An upright joins each end of a gantry's bridge beam to the truck that rolls below. Heights are from the truck plate's top, to which it is welded; lengths from the beam's centre line.

- Beam end: four M8 screws at ±18 mm, heights 147 and 203 mm. A separate post sets the beam's height, which may be 1 mm off.
- Leads: a 25 mm grommet hole 14 mm to the rear at height 175 mm, and a free passage behind the beam, from 44 mm to the rear, between heights 110 and 155 mm.
- A spring's M6 bolt passes 52 mm to the rear at height 13.5 mm and pulls with 200 N.
- A sheet cover is screwed to the edges: front at 167 mm, upright to height 83 mm, then sloping to 66 mm ahead at height 230 mm; flat top; rear at 77 mm. One M4 screw enters the top edge 30 mm to the rear, another the rear edge at height 85 mm.
- Sideways force from the carriage: 540 N.
- 120 a year.

Sideways force bends the plate about its foot, and that sets the thickness. If one cheek took all 540 N at the screws' mean height of 175 mm, 8 mm S235 over the 244 mm long foot would see 36 MPa. The 8 mm edge also has room for the M4 threads that hold the cover, one on top and one at the rear.

Everything else is outline, so it is laser cut. The edge follows the cover's inside and supports it without brackets.

The M8 holes are upright slots with 3 mm between end centres. They let the beam rest on its post before the screws are tightened; round holes would make post and screws fight.

The passage for the leads is a notch open to the rear, so cables are laid in sideways and needn't be threaded. The spring's bolt has an 8 mm hole, which lets it tilt a little.

CAD program (CadQuery, mm):

```python
"""Cheek. x and y are the machine's y and z: x runs to the rear, with the beam's centre line at 1170; y runs up, with the truck plate's top at 705."""

import math
import cadquery as cq

CLEAR = {3: 3.4, 4: 4.5, 5: 5.5, 6: 6.6, 8: 9, 10: 11}  # clearance holes by thread
BRIDGE_TUBE = (80, 120, 5, 8)
FRAME_TOP = 650
BLOCK_TOP = 45
MODULE = 1.5
TOOTH = math.pi * MODULE
PINION_TEETH = 20
PINION_R = MODULE * PINION_TEETH / 2
Y_PITCH_LINE = 1000.5
BEAM_FRONT = 1130
BEAM_REAR = BEAM_FRONT + BRIDGE_TUBE[0]
BEAM_Y = (BEAM_FRONT + BEAM_REAR) / 2
CHEEK_T = 8
PLATE_T = 10  # truck plates, beam flanges, deck and drive plates
BEAM_BOLTS, BEAM_BOLT_Z, CHEEK_SLOT = (36, 56), 880, 3
DUCT_Y = 1184
DUCT_D = 25
TRUCK_Z = FRAME_TOP + BLOCK_TOP
TRUCK_TOP = TRUCK_Z + PLATE_T
Y_PINION = (Y_PITCH_LINE + PINION_R, 253 * TOOTH)
COVER_FRONT = 1003
COVER_REAR = 1247
COVER_TOP = 935
COVER_KNEE = 788
COVER_RIDGE = 1104
COVER_TOP_SCREW = 1200
COVER_REAR_SCREW = 790
CABLE_NOTCH = (BEAM_REAR + 4, 815, 860)  # behind the beam: from y, from z, to z
CARRIER_TOP = BLOCK_TOP + PLATE_T
DRIVE_TOP = CARRIER_TOP + PLATE_T
EYE = (-30, 25)
EYE_T = 7
TENSION_Z = DRIVE_TOP + EYE_T / 2
ANCHOR_HOLE = 8


def cable_notch():
    """Open toward the cover's back; x and y are the machine's y and z."""
    front, low, high = CABLE_NOTCH
    return (
        cq.Workplane("XY", origin=(front, low, 0))
        .box(2 * (COVER_REAR - front), high - low, CHEEK_T, centered=False)
        .edges("|Z")
        .fillet(4)
    )


def cover_line(low):
    """The inside of a drive cover, seen from the side: (y, z), from the skirt over the top."""
    return [(COVER_FRONT, low), (COVER_FRONT, COVER_KNEE), (COVER_RIDGE, COVER_TOP), (COVER_REAR, COVER_TOP), (COVER_REAR, low)]


cheek = (
    cq.Workplane("XY")
    .polyline(cover_line(TRUCK_TOP))
    .close()
    .extrude(CHEEK_T)
    .edges("|Z")
    .fillet(3)
    .cut(cable_notch())
)

# the post sets the beam's height
cheek = (
    cheek.faces(">Z")
    .workplane(origin=(BEAM_Y, BEAM_BOLT_Z, 0))
    .rarray(*BEAM_BOLTS, 2, 2)
    .slot2D(CHEEK_SLOT + CLEAR[8], CLEAR[8], 90)
    .cutThruAll()
)

cheek = (
    cheek.faces(">Z")
    .workplane(origin=(0, 0, 0))
    .pushPoints([(DUCT_Y, BEAM_BOLT_Z)])
    .hole(DUCT_D)
    .faces(">Z")
    .workplane(origin=(0, 0, 0))
    .pushPoints([(Y_PINION[1] - EYE[0], FRAME_TOP + TENSION_Z)])
    .hole(ANCHOR_HOLE)
)

top_screw = cq.Workplane("XZ", origin=(COVER_TOP_SCREW, COVER_TOP, CHEEK_T / 2)).circle(4 / 2).extrude(12)
rear_screw = cq.Workplane("YZ", origin=(COVER_REAR, COVER_REAR_SCREW, CHEEK_T / 2)).circle(4 / 2).extrude(-12)

result = cheek.cut(top_screw).cut(rear_screw)
```
